Twelve of these side panels close a hollow practice drum that a robotic hand lifts and turns. The drum is 95 mm long over its two end plates, which are regular twelve-sided plates, 4 mm thick, with flats 47 mm from the axis. In the middle of each flat a tab 12 mm wide stands out by 4 mm. Soft fingertips press the panels with up to 0.7 N, and the whole drum may weigh 0.12 kg at most, of which the two ends take 42 g. It is used indoors; 60 panels are needed a year.

The ends leave 78 g for twelve panels, or 6.5 g each. Card 4 mm thick comes to 8.8 cm³ × 0.69 g/cm³ = 6.1 g, stays flat under a fingertip and is cut by laser like any flat sheet. The margin is small, so the first drum should be weighed.

The panel is a rectangle of 95 × 24.2 mm. A flat of the end plate is 25.2 mm wide, so neighbouring panels stay 1 mm apart at their inner edges. They open outward from there, and the edges can be cut square with no mitre.

At each end an open notch, 12.3 mm wide and 4 mm deep, drops over the tab from outside. It places the panel sideways and lengthwise while the glue sets, and the tab ends flush with the outer face, so a fingertip meets no step.

The model, in CadQuery:

```python
"""Drum slat."""

import math
import cadquery as cq

SLOT_PLAY = 0.3
SLATS, CARD, DRUM_FLATS, DRUM_L, SLAT_GAP, TAB_W = 12, 4, 102, 95, 1, 12
SLAT_IN = DRUM_FLATS / 2 - CARD
SLAT_W = round(2 * SLAT_IN * math.tan(math.pi / SLATS) - SLAT_GAP, 1)

result = (
    cq.Workplane("XY")
    .box(DRUM_L, SLAT_W, CARD, centered=(True, True, False))
    .faces(">Z")
    .workplane()
    .pushPoints([(-DRUM_L / 2, 0), (DRUM_L / 2, 0)])
    .rect(2 * CARD, TAB_W + SLOT_PLAY)
    .cutThruAll()
)
```
